- Sits round the filler neck of a plastic water tank, under a steel plate. It keeps spilt water from running down past the neck, and presses the tank lightly onto its pads.
- The neck is 68 mm in diameter and passes a 74 mm hole in the plate, on the same axis.
- The gap between the tank's top and the plate is 8.4 mm, but tanks vary in height by 3 mm either way.
- On one side the tank's flat top ends 36 mm from the neck's axis, where its edge rounds down with a radius of 7 mm.
- Fresh water with some cleaning agent, at room temperature, no pressure.
- It stays with the plate when the plate is lifted off.
- 1,200 a year.

The gap can be anything from 5.4 to 11.4 mm, and the ring must touch both faces at each end of that range. Solid rubber cannot give that much. Closed-cell foam can, and it does not soak up water.

At 12 mm thick it is squeezed by 0.6 mm under the lowest tank, by 3.6 at the nominal gap, and by 6.6, just over half, under the tallest. The low end is only a light touch, which is enough for spills without pressure. But it leaves nothing for the foam's own scatter: sheet of this thickness commonly varies by 1 mm or so, and a ring of 11 mm would miss the lowest tank by 0.4 mm. So 12 mm is the least thickness, not the middle one: the sheet is ordered split to 12 to 13 mm, and the thinnest ring still touches both faces. At 13 the tallest tank squeezes it by 7.6 mm, or 58%.

Where the tank's edge rounds down, the ring reaches past the flat. Under the lowest tank a 12 mm ring touches there only out to 39 mm from the axis, which is a strip 2 mm wide beyond the plate's hole.

The bore is 68.6, so the ring slips over the neck and closes the 3 mm of open hole round it. The outside diameter is 88, which leaves a land 7 mm wide on the plate for bonding.

A flat ring needs only a steel-rule die and foam sheet.

CAD program (CadQuery, mm):

```python
"""Filler gasket."""

import cadquery as cq

FOAM_T = 12  # the least: the sheet is split to 12 to 13
FILLER_D = 68

d = FILLER_D

result = cq.Workplane("XY").circle((d + 20) / 2).circle((d + 0.6) / 2).extrude(FOAM_T)
```
